This part closes the front of the electronics housing on a motion platform, and the user sees and touches it. It carries the mains switch, so it needs a protective earth connection.

Sizes are x from the centre plane and z from the box's underside. The housing's front is 196 mm wide, from z 27.5 to 109.5. Its top dips in the middle: level out to the sides from x ±48.5, then down to z 100.3 at x ±40 and level between. M4 threads lie behind at x ±88, z 48 and 96, and at x ±32, z 88.

The switch snaps into a 20 mm round hole in sheet of about 1 mm, centred at x 0, z 69. Five 3 mm lamps stand in a row at z 46, 5.25 mm apart, centred on x 0. Make 1,000 a year, for indoor use.

A thumb on the switch is the only real load, and two of the six screws are just 37 mm from the switch's centre. A flat 1 mm sheet is stiff enough, and the switch's snaps suit that thickness. DC01, laser-cut without a single fold, is also the cheapest way to get this outline.

The edge follows the housing, with a 0.5 mm gap under the dip's edge and 1 mm corner radii. The lamps get 3.4 mm holes, which leave 1.85 mm of metal between them. The screws have 4.5 mm holes.

For the earth, a 4 mm hole at x −48, z 78 takes a pressed-in stud. It is clear of the switch, and its head is flush at the front. The edges are brushed before powder coating, since hands touch them, and the earth point is masked so that the lead's ring meets bare steel.

The part in build123d (millimetres):

```python
"""Front cover."""

import math
from build123d import *

SIDES = (-1, 1)
SKIN_T = 1
CLEAR = {3: 3.4, 4: 4.5, 5: 5.5, 6: 6.6, 8: 9, 10: 10.5, 12: 12.5}  # clearance holes
STUD_HOLE = 4
NOSE_X, NOSE_L, NOSE_TOP, NOSE_CHIN = 98, 102, 109.5, (56, 27.5)
TROUGH_FRONT = (40, 100.3)
NOSE_HUMP_X = 48.5
NOSE_SCREW_X = 88
COVER_SCREW_Z, TROUGH_SCREW = (48, 96), (32, 88)
SWITCH_Z, SWITCH_HOLE = 69, 20
LAMPS, LAMP_PITCH, LAMP_Z, LAMP_D = 5, 5.25, 46, 3
COVER_STUD_AT = (-48, 78)
Y = Vector(0, 1, 0)
DOWN = (Align.CENTER, Align.CENTER, Align.MAX)


def outline(corners, radii=0):
    """A flat face through the corners, each rounded by its radius as far as its edges allow."""
    points = [Vector(c) for c in corners]
    radii = radii if isinstance(radii, list) else [radii] * len(points)
    rounds = []
    for k, (p, r) in enumerate(zip(points, radii)):
        back, ahead = points[k - 1] - p, points[(k + 1) % len(points)] - p
        u, v = back.normalized(), ahead.normalized()
        half = math.radians(u.get_angle(v)) / 2
        if not r or half > math.radians(89.5):
            rounds.append([p])
            continue
        reach = min(r / math.tan(half), 0.45 * back.length, 0.45 * ahead.length)
        rounds.append([p + u * reach, p + (u + v).normalized() * reach * (1 - math.sin(half)) / math.cos(half), p + v * reach])
    edges = []
    for k, arc in enumerate(rounds):
        edges.append(Edge.make_line(rounds[k - 1][-1], arc[0]))
        if len(arc) == 3:
            edges.append(Edge.make_three_point_arc(*arc))
    return Face(Wire(edges))


def mirrored(half):
    """The corners of a right half, followed by those of the left."""
    return [*half, *[(-p[0], *p[1:]) for p in map(tuple, half[::-1]) if p[0]]]


def holes(places, d, deep):
    """Round holes under fasteners."""
    with Locations(*[place * Pos(0, 0, 0.5) for place in places]):
        Cylinder(d / 2, deep + 0.6, align=DOWN, mode=Mode.SUBTRACT)


def spot(at, out):
    """Place of a fastener: on the face that it bears on, z pointing out of that face."""
    return Location(Plane(origin=at, z_dir=out))


def pair(at, out):
    """A fastener on the left and on the right."""
    at, out = Vector(at), Vector(out)
    return [spot((s * at.X, at.Y, at.Z), (s * out.X, out.Y, out.Z)) for s in SIDES]


COVER_SCREWS = [p for z in COVER_SCREW_Z for p in pair((NOSE_SCREW_X, -NOSE_L, z), -Y)]
TROUGH_SCREWS = pair((TROUGH_SCREW[0], -NOSE_L, TROUGH_SCREW[1]), -Y)
COVER_STUD = [spot((COVER_STUD_AT[0], -NOSE_L, COVER_STUD_AT[1]), -Y)]

with BuildPart() as cover:
    with BuildSketch(Plane.XZ.offset(NOSE_L)):
        add(outline(mirrored([(NOSE_X, NOSE_CHIN[1]), (NOSE_X, NOSE_TOP), (NOSE_HUMP_X, NOSE_TOP), (TROUGH_FRONT[0], TROUGH_FRONT[1] - 0.5)]), 1))
        with Locations((0, SWITCH_Z)):
            Circle(SWITCH_HOLE / 2, mode=Mode.SUBTRACT)
        with Locations((0, LAMP_Z)), GridLocations(LAMP_PITCH, 0, LAMPS, 1):
            Circle(LAMP_D / 2 + 0.2, mode=Mode.SUBTRACT)
    extrude(amount=-SKIN_T)
    holes(COVER_SCREWS + TROUGH_SCREWS, CLEAR[4], SKIN_T)
    holes(COVER_STUD, STUD_HOLE, SKIN_T)

result = cover.part
```
